This part joins a panning camera head to the mast below, and closes the pan drive from beneath. Datum: pan axis, y to the rear.

- Below: a flange 172 mm square, corners cut to a 116 mm radius, bore 156 mm, M6 threads at (±70, ±70).
- Above: a drum 156 mm across, with M4 threads on a 147 mm circle at 45 degrees.
- The pan motor, 42 mm square, already hangs from the drum at (0, −46.2) when this part goes on. It shifts 2 mm either way along y to tension the belt. Its two clamp screws at (±34, −46.2) have 7 mm heads, which reach 3 mm down into this part's thickness, and must stay within reach.
- Fixed underneath: a slip ring, three M3 on a 35 mm circle, first at the rear, with a 7.8 mm rotor passing up; and a circuit board on four M3 studs at (±26, 46 ± 17), 4 mm long.
- A leaning person: 43 Nm.
- 120 a year.

All the interfaces lie in one plane, so a flat plate will do: 5052 aluminium, 4 mm thick, laser-cut, tapped and coated. Its outline follows the flange, with 6.6 mm holes for the mast's screws and 4.5 mm for the drum's.

A window of 46 × 50 mm lets the plate pass over the hanging motor, with 2 mm a side across and 4 mm along, more than the belt's adjustment needs. Two 9 mm holes beside it clear the clamp screws' heads and admit a key to them, so the belt can be tensioned with the plate in place. A 14 mm hole clears the rotor.

The thickness gives the M3 studs their full 4 mm of thread. Leaning pulls hardest along a diagonal, where one drum screw takes 43,000 / 147 = 293 N, 25.5 mm inside its corner screw. Across the corner screw the plate is 45 mm wide, or 38.7 mm without the hole, so that is 7,470 / 103 = 73 MPa, under half of the 160 MPa that 5052-H32 bears before it yields.

CAD program (CadQuery, mm):

```python
"""Head plate."""

import math
import cadquery as cq

SIDES = (1, -1)
CLEAR = {3: 3.4, 4: 4.5, 5: 5.5, 6: 6.6, 8: 9, 10: 11, 12: 13}


def sin(degrees):
    return math.sin(math.radians(degrees))


def cos(degrees):
    return math.cos(math.radians(degrees))


def circle(radius, count, start=0):
    return [(radius * cos(start + 360 * k / count), radius * sin(start + 360 * k / count)) for k in range(count)]


def corners(half_x, half_y):
    return [(a * half_x, b * half_y) for a in SIDES for b in SIDES]


def moved(points, x=0, y=0):
    return [(px + x, py + y) for px, py in points]


FLANGE_W = 172
FLANGE_CORNER_R = 116
HEAD_SCREWS = corners(70, 70)
BASE_T = 4
DRUM_SCREWS = circle(73.5, 4, 45)
SLIP_RING_SCREWS = circle(17.5, 3, 90)
PAN_MOTOR_Y = -46.2
MOTOR_PLATE_X = 34
MOTOR_WINDOW = (46, 50)
AXIS_HOLES = corners(26, 17)
PAN_BOARD_Y = 46

MOTOR_PLATE_SCREWS = [(s * MOTOR_PLATE_X, PAN_MOTOR_Y) for s in SIDES]
PAN_BOARD_HOLES = moved(AXIS_HOLES, y=PAN_BOARD_Y)


def pad(width, height, depth):
    return cq.Workplane("XY").box(width, height, depth, centered=(True, True, False))


def make_head_plate():
    """It goes on last, over the pan motor; the belt can be tensioned through the two holes beside the window."""
    window = pad(*MOTOR_WINDOW, BASE_T).edges("|Z").fillet(4).translate((0, PAN_MOTOR_Y, 0))
    return (
        cq.Workplane("XY")
        .circle(FLANGE_CORNER_R)
        .extrude(BASE_T)
        .intersect(pad(FLANGE_W, FLANGE_W, BASE_T))
        .cut(window)
        .faces(">Z")
        .workplane(origin=(0, 0, BASE_T))
        .pushPoints(HEAD_SCREWS)
        .hole(CLEAR[6])
        .pushPoints(DRUM_SCREWS)
        .hole(CLEAR[4])
        .pushPoints([(0, 0)])
        .hole(14)
        .pushPoints(SLIP_RING_SCREWS + PAN_BOARD_HOLES)
        .hole(3)
        .pushPoints(MOTOR_PLATE_SCREWS)
        .hole(9)
    )


result = make_head_plate()
```
